The rear cover of a 105 mm robot joint carries the motor's stator, rotor bearings and driver board, and takes the stator's heat and 5 Nm reaction, and passes the joint's 90 Nm peak torque from the housing to the leg. From its rear face, the leg seats at 2 mm round an 85 mm boss with eight M4 screws on 97 mm; the housing meets it at 9.2 mm with a 91 mm bore, a 102.4 mm neck up to 10.25 mm inside the cover's lip, M4 threads in line, six M3 threads on 98 mm and four at 95 × 25.4 mm for the user's cable clamps; the stator, 60 mm bore, spans 11.9 to 23.8 mm; two 21 mm bearings with 23 mm flanges have outer faces at 14.7 and 23.7 mm; and the rotor, 87.8 mm outside, starts at 11.2 mm with a 0.4 mm air gap to the stator. The 1.2 mm board seats at 8.6 mm on M2 screws at 41.8 × 22.8 mm, under a 55.4 mm flush lid (with 66.2 × 26.4 mm wings, a 15.2 mm wide tab that reaches 32.2 mm off the axis over the terminals, and M2 screws at 60 × 20 mm), with sockets facing out on both sides and a 13 mm wide terminal block 21.4 to 30.8 mm off the axis; 1,200 are made a year.

A 0.4 mm air gap leaves little room for eccentricity. The 90.97 mm spigot, the 59.94 mm stator hub and the bearing seat are therefore turned in one chucking, from 6061-T6 bar, which also conducts the stator's heat.

A 62 mm shoulder stops the stack at 11.9 mm, and a 5 mm round keyway clocks it. The spigot is hollowed to 88.8 mm, 0.5 mm clear of the rotor.

From the rear, a 54 mm chamber takes the board on four lugs. It continues round the bearing boss to 22.2 mm, leaving a 1.3 mm floor that joins boss and hub. A 13.6 mm slot through the hub lets the terminal block slide past.

Two open recesses take the plugs. The M4 holes are plain, so the leg's screws clamp the cover to the housing. With 0.15 friction at 48.5 mm radius, 90 Nm needs 1.55 kN from each of the eight; an M4 screw of class 8.8 gives about 4 kN. Pockets from the motor side save weight.

The part in CadQuery (millimetres):

```python
"""Rear cover."""

import math
import cadquery as cq

LEAD = 0.3  # lead-in chamfer of bores, spigots and holes
EDGE = 0.3  # chamfer of the outer edges
SEAM = 0.15  # chamfer at a seam
SLIP = 0.03  # clearance of a spigot, off the shaft
SEAT = 0.015  # a bearing's outer ring is this much tight in its seat
GLUE = 0.06  # room for adhesive, on the diameter
POINT = 140  # drill point
PITCH = {2: 0.4, 2.5: 0.45, 3: 0.5, 4: 0.7}
CLEARANCE = {2: 2.3, 2.5: 2.8, 3: 3.3, 4: 4.2}
CASE_D = 105
REAR_FACE = 2
REAR_SEAM = 10.2
PILOT_D = 85
MOUNT_CIRCLE, MOUNT_THREAD, MOUNT_ANGLES = 97, 4, [22.5 + 45 * k for k in range(8)]
REAR_MOUNT_PLAIN = 7.2
RIM_CIRCLE = 98
RIM_THREAD = 3
FRONT_SCREW_ANGLES = [45 * k for k in range(8)]
REAR_SCREW_ANGLES = [a for a in FRONT_SCREW_ANGLES if a % 180]
NOTCH_WIDTH, NOTCH_DEPTH, NOTCH_ROUND = 6.2, 3.2, 0.6
REGISTER_D = 102.6
REAR_JOINT = REAR_FACE + REAR_MOUNT_PLAIN
MOTOR_BORE = 91
GEAR_BORE = 88.8
SPIGOT_END = 13
GAP_ANGLES = [a + side * 11.25 for a in REAR_SCREW_ANGLES for side in (-1, 1)]  # midway between the rear holes
COVER_POCKET, COVER_POCKET_ANGLES = (39, 10.2, 120, 3), [90, 270]
COVER_WELL, COVER_WELL_ANGLES = (36.4, 10, 34, 1.3), [50, 130, 230, 310]
RIM_POCKET = (48.3, 5.2, 5.5, 3.2)
RECESS_FLOOR, RECESS_WIDTH, RECESS_LOBE_X, RECESS_LOBE_WIDTH = 8.3, 20.6, 43.4, 32.6
RECESS_LOBE_ROUND, RECESS_RIM_ROUND, RECESS_STEP_ROUND, RECESS_END_ROUND = 3.4, 2, 0.5, 1.3
CLAMP_HOLES = (95, 25.4)  # for the user's cable clamps, tapped in the housing
LID_D = 55.4
LID_T = 1.5
LID_GAP = 0.1
WING_SPAN, WING_WIDTH, WING_ROUND, WING_T = 66.2, 26.4, 3, 3
TAB_WIDTH, TAB_TOP, LID_ROUND = 15.2, 32.2, 2.4
LID_SCREWS = (60, 20)
SMALL_THREAD = 2
LID_THREAD_DEPTH = 3.8
SMALL_THREAD_DEPTH = 5
CHANNEL_WIDTH = 15.2
CHAMBER_D, CHAMBER_FLOOR, CHAMBER_ROUND = 54, 22.2, 4.2
HUB_SHOULDER_D, HUB_END = 62, 23.5  # the stator's hub
BEARING_BOSS_D, BEARING_RECESS_D = 25, 23.6
LUG_D, BOARD_SEAT, BOARD_SEAT_ROUND = 4.8, 8.6, 2.4  # carry the board, so low that a plug clears a link on the rear face
ANCHOR_RELIEF_D, ANCHOR_RELIEF_DEPTH = 2.4, 1.2  # under the sockets' anchors
LEAD_SLOT_WIDTH, LEAD_SLOT_FROM, LEAD_SLOT_TOP, LEAD_SLOT_ROUND = 13.6, 20.6, 31.4, 2.5
ROTOR_BEARING, ROTOR_BEARING_FLANGE = (15, 21, 4), (23, 0.8)  # two F6702, flanges outward
ROTOR_BEARINGS_REAR = 14.7
ROTOR_BEARINGS_FRONT = 23.7
BEARING_BOSS_END, BEARING_RECESS_FLOOR = ROTOR_BEARINGS_REAR + ROTOR_BEARING_FLANGE[1], ROTOR_BEARINGS_FRONT - ROTOR_BEARING_FLANGE[1]
STATOR_BORE = 60
STACK_Z = 11.9
KEY_D = 5
KEY_Y = -31.5
BOARD_SCREWS = (41.8, 22.8)
SOCKET_FACE = 31.6
SOCKET_LEG_X = SOCKET_FACE - 13.1
ANCHORS = (2 * (SOCKET_LEG_X + 10), 11)
COVER_REAR_OUTSIDE = [(PILOT_D, 0, EDGE), (PILOT_D, REAR_FACE), (CASE_D, REAR_FACE, EDGE)]
COVER_LIP = [(CASE_D, REAR_SEAM, SEAM), (REGISTER_D, REAR_SEAM), (REGISTER_D, REAR_JOINT)]
COVER_SPIGOT = [(MOTOR_BORE - SLIP, REAR_JOINT), (MOTOR_BORE - SLIP, SPIGOT_END, LEAD), (GEAR_BORE, SPIGOT_END), (GEAR_BORE, REAR_JOINT)]
COVER_HUB = [(HUB_SHOULDER_D, REAR_JOINT), (HUB_SHOULDER_D, STACK_Z), (STATOR_BORE - GLUE, STACK_Z), (STATOR_BORE - GLUE, HUB_END, LEAD)]
COVER_BORE = [(BEARING_BOSS_D, 0), (BEARING_BOSS_D, BEARING_BOSS_END), (ROTOR_BEARING[1] - SEAT, BEARING_BOSS_END, LEAD),
              (ROTOR_BEARING[1] - SEAT, BEARING_RECESS_FLOOR, LEAD), (BEARING_RECESS_D, BEARING_RECESS_FLOOR), (BEARING_RECESS_D, HUB_END)]


def polar(radius, angle):
    return radius * math.cos(math.radians(angle)), radius * math.sin(math.radians(angle))


def on_circle(diameter, angles):
    return [polar(diameter / 2, a) for a in angles]


def corners_of(spacing):
    return [(i * spacing[0] / 2, j * spacing[1] / 2) for i, j in ((1, 1), (-1, 1), (-1, -1), (1, -1))]


def at(points, z, tool):
    """Copies of a tool that start at height z."""
    return cq.Workplane(origin=(0, 0, z)).pushPoints(points).eachpoint(lambda loc: tool.val().moved(loc), True)


def pattern(tool, angles):
    """Copies of a tool, turned about the axis."""
    return cq.Workplane().newObject([tool.rotate((0, 0, 0), (0, 0, 1), a).val() for a in angles])


def turned(outside, inside):
    """A turned piece, from its half section; a corner's third number is its chamfer."""
    corners = outside + inside[::-1]
    points = []
    for i, (d, z, *size) in enumerate(corners):
        corner = cq.Vector(d / 2, z)
        if size:
            for other in (corners[i - 1], corners[(i + 1) % len(corners)]):
                along = (cq.Vector(other[0] / 2, other[1]) - corner).normalized()
                points.append(corner + along * size[0])
        else:
            points.append(corner)
    return cq.Workplane("XZ").polyline(points).close().revolve(360, (0, 0, 0), (0, 1, 0))


def drilling(*steps, lead=0, point=False):
    """A hole that goes up from z = 0 in steps of (diameter, depth), with a chamfered mouth if it has a lead."""
    wall, top = [], 0
    for d, depth in steps:
        wall, top = wall + [(d, top), (d, depth)], depth
    if lead:
        wall = [(steps[0][0] + 2 * lead, 0), (steps[0][0], lead)] + wall[1:]
    tip = top + point * steps[-1][0] / 2 / math.tan(math.radians(POINT / 2))
    return turned(wall, [(0, 0), (0, tip)])


def core_depth(thread, depth):
    return depth + 2 * PITCH[thread]


def tapping(thread, depth):
    return drilling((thread, depth), (thread - PITCH[thread], core_depth(thread, depth)), point=True)


def arc_slot(pocket):
    """A curved pocket on +x, from its floor to the joint."""
    radius, width, arc, floor = pocket
    outer, inner, half = radius + width / 2, radius - width / 2, arc / 2
    (x, y), (dx, dy) = polar(radius, half), polar(width / 2, half + 90)
    return (
        cq.Workplane(origin=(0, 0, floor))
        .moveTo(*polar(outer, -half))
        .threePointArc((outer, 0), polar(outer, half))
        .threePointArc((x + dx, y + dy), polar(inner, half))
        .threePointArc((inner, 0), polar(inner, -half))
        .threePointArc((x + dx, -y - dy), polar(outer, -half))
        .close()
        .extrude(REAR_JOINT - floor)
    )


def block(width, length, radius, height, x=0, y=0):
    """A block with rounded upright edges, centred on x, y."""
    return cq.Workplane(origin=(x, y, 0)).rect(width, length).extrude(height).edges("|Z").fillet(radius)


def on_radius(radius):
    return lambda e: abs(math.hypot(e.Center().x, e.Center().y) - radius) < 0.01


def rim_cut(shape, radius, height):
    """A cut into the case's rim on +x, with the corners that it leaves rounded."""
    rim = (
        cq.Workplane().circle(CASE_D / 2).extrude(height)
        .cut(shape)
        .edges("|Z").filter(on_radius(CASE_D / 2)).fillet(radius)
    )
    width = 2 * (shape.val().BoundingBox().ymax + 3 * radius)
    return (
        cq.Workplane().circle(CASE_D / 2 + 1).extrude(height)
        .intersect(cq.Workplane().box(CASE_D, width, height, centered=(False, True, False)))
        .cut(rim)
    )


notch = rim_cut(
    cq.Workplane().center(CASE_D / 2, 0).slot2D(CASE_D - RIM_CIRCLE + NOTCH_WIDTH, NOTCH_WIDTH).extrude(NOTCH_DEPTH),
    NOTCH_ROUND,
    NOTCH_DEPTH,
).translate((0, 0, REAR_FACE))

# Where the user's plug and cable clamp lie.
recess = rim_cut(
    block(CASE_D / 4, RECESS_WIDTH, RECESS_END_ROUND, RECESS_FLOOR, x=WING_SPAN / 2 + CASE_D / 8)
    .union(block(CASE_D / 4, RECESS_LOBE_WIDTH, RECESS_LOBE_ROUND, RECESS_FLOOR, x=RECESS_LOBE_X + CASE_D / 8))
    .edges("|Z")
    .filter(lambda e: abs(e.Center().x - RECESS_LOBE_X) < 0.01 and abs(abs(e.Center().y) - RECESS_WIDTH / 2) < 0.01)
    .fillet(RECESS_STEP_ROUND)
    .union(cq.Workplane().box(CASE_D / 2, CHANNEL_WIDTH, RECESS_FLOOR, centered=(False, True, False))),
    RECESS_RIM_ROUND,
    RECESS_FLOOR,
)

wing_size = (WING_SPAN + 2 * LID_GAP, WING_WIDTH + 2 * LID_GAP, WING_ROUND + LID_GAP)
lid_seat = (
    cq.Workplane().circle(LID_D / 2 + LID_GAP).extrude(LID_T)
    .union(block(*wing_size, LID_T))
    .union(block(TAB_WIDTH + 2 * LID_GAP, TAB_TOP + LID_GAP, LID_ROUND + LID_GAP, LID_T, y=(TAB_TOP + LID_GAP) / 2))
    .edges("|Z").filter(on_radius(LID_D / 2 + LID_GAP)).fillet(LID_ROUND - LID_GAP)
)

wing_seat = block(*wing_size, WING_T).union(
    cq.Workplane().rect(PILOT_D - 2 * WING_ROUND, RECESS_WIDTH).extrude(WING_T)  # open to both recesses
)

# Runs the length of the hub; the stator's terminal block slides down it.
lead_slot = block(LEAD_SLOT_WIDTH, LEAD_SLOT_TOP - LEAD_SLOT_FROM, LEAD_SLOT_ROUND, HUB_END, y=(LEAD_SLOT_TOP + LEAD_SLOT_FROM) / 2)

# Where the board reaches out under the two sockets.
tongues = block(2 * SOCKET_FACE, CHANNEL_WIDTH, BOARD_SEAT_ROUND, BOARD_SEAT)

# The room under the board, between four screw lugs and around the bearing boss.
room = cq.Workplane().circle(CHAMBER_D / 2).extrude(-1)
for x, y in corners_of(BOARD_SCREWS):
    room = room.cut(
        cq.Workplane()
        .center(1.2 * x, 1.2 * y)
        .slot2D(0.4 * math.hypot(x, y) + LUG_D, LUG_D, math.degrees(math.atan2(y, x)))
        .extrude(-1)
    )
chamber = (
    room.faces(">Z").wires().toPending()
    .offset2D(-CHAMBER_ROUND)
    .offset2D(CHAMBER_ROUND)
    .extrude(CHAMBER_FLOOR, combine=False)
    .cut(cq.Workplane(origin=(0, 0, BEARING_BOSS_END)).circle(BEARING_BOSS_D / 2).extrude(CHAMBER_FLOOR - BEARING_BOSS_END))
)

cover = (
    turned(COVER_REAR_OUTSIDE + COVER_LIP + COVER_SPIGOT + COVER_HUB, COVER_BORE)
    # driver side
    .cut(lid_seat)
    .cut(wing_seat)
    .cut(cq.Workplane().circle(CHAMBER_D / 2).extrude(BOARD_SEAT))
    .cut(pattern(recess, [0, 180]))
    .cut(tongues)
    .cut(lead_slot)
    .cut(chamber)
    .cut(pattern(notch, REAR_SCREW_ANGLES))
    .cut(at(on_circle(RIM_CIRCLE, REAR_SCREW_ANGLES), REAR_FACE, drilling((CLEARANCE[RIM_THREAD], REAR_MOUNT_PLAIN))))
    .cut(at(on_circle(MOUNT_CIRCLE, MOUNT_ANGLES), REAR_FACE, drilling((CLEARANCE[MOUNT_THREAD], REAR_MOUNT_PLAIN), lead=SEAM)))
    .cut(at(corners_of(CLAMP_HOLES), RECESS_FLOOR, drilling((CLEARANCE[RIM_THREAD], REAR_JOINT - RECESS_FLOOR))))
    .cut(at(corners_of(LID_SCREWS), WING_T, tapping(SMALL_THREAD, LID_THREAD_DEPTH)))
    .cut(at(corners_of(BOARD_SCREWS), BOARD_SEAT, tapping(SMALL_THREAD, SMALL_THREAD_DEPTH)))
    .cut(at(corners_of(ANCHORS), BOARD_SEAT, drilling((ANCHOR_RELIEF_D, ANCHOR_RELIEF_DEPTH), point=True)))
    # motor side
    .cut(pattern(arc_slot(COVER_POCKET), COVER_POCKET_ANGLES))
    .cut(pattern(arc_slot(COVER_WELL), COVER_WELL_ANGLES))
    .cut(pattern(arc_slot(RIM_POCKET), GAP_ANGLES))
    .cut(at([(0, KEY_Y)], STACK_Z, drilling((KEY_D, HUB_END - STACK_Z))))  # keyway of the stator
)

result = cover
```
